This is the body of a small vacuum chamber, closed by an aluminium plate at each end. The datum is the front end's face, on the chamber's axis.

- Clear inside: 140 mm wide, 90 mm high, to meet the front plate's opening.
- Each plate has a recess 2 mm deep, 148.2 x 98.2 mm with 4.1 mm corner radii. The recess floors stand 167 mm apart, and the body must set that distance.
- Both joints are sealed from inside, and must not trap air.
- Four shelf pins of 5.9 mm pass through the floor at ±53 mm across, 18 and 138 mm from the datum, and are sealed there.
- Outside pressure is 1 bar, inside near zero, many times a day.
- The chamber passes through a cabinet opening 172 mm wide that reaches 61 mm above the axis and 79 mm below it.
- Oxygen plasma inside; walls up to 60 °C.
- 150 a year.

A long rectangular room with open ends is a stock shape, so I saw it from 6061-T6 box section of 140 x 90 mm bore. It welds to aluminium plates and stands oxygen plasma bare.

The flat walls bend under vacuum. With 5 mm walls the corner moment is 0.101 x (145² - 145 x 95 + 95²)/12 = 137 N·mm per mm, which gives 33 MPa. That leaves a good margin even where welding has softened the alloy. At 150 x 100 mm outside, the tube passes the cabinet opening.

Both ends are milled square, with tenons of 148 x 98 mm, 2.5 mm long. The recesses are 2 mm deep, so the tenon bottoms first and the shoulder stays 0.5 mm clear of the plate. The milled length of 167 mm then sets the plates' distance, and air can leave the joint.

The pins' 6 mm holes are drilled in a jig.

The model, in CadQuery:

```python
"""Chamber tube. The origin is on the chamber's axis, 2 mm behind the front end's face; y points to the rear, z up."""

import cadquery as cq

ROOM_W = 140
ROOM_H = 90
TUBE_L, WALL = 165, 5  # wall
TENON_WALL = 4
TENON_L = 2.5
TENON_SEAT = 2
SHELF_Y = 76
POST_X = 53
POST_Y = 60
PIN_D = 6


def tenon(play=0):
    """Width, height and corner radius of the chamber tube's milled ends, or of their recesses."""
    r = TENON_WALL + play
    return ROOM_W + 2 * r, ROOM_H + 2 * r, r


middle = cq.Workplane("XY", origin=(0, (TUBE_L - TENON_SEAT) / 2, 0))
length = TUBE_L + TENON_SEAT
tenon_w, tenon_h, tenon_r = tenon()

ends = middle.box(tenon_w, length, tenon_h).edges("|Y").fillet(tenon_r)
room = middle.box(ROOM_W, length, ROOM_H)
shelf_pins = (
    cq.Workplane("XY", origin=(0, SHELF_Y, -ROOM_H / 2 - WALL))
    .rarray(2 * POST_X, 2 * POST_Y, 2, 2)
    .circle(PIN_D / 2)
    .extrude(WALL)
)

tube = (
    middle.box(ROOM_W + 2 * WALL, length - 2 * TENON_L, ROOM_H + 2 * WALL)
    .union(ends)
    .cut(room)
    .cut(shelf_pins)
)

result = tube
```
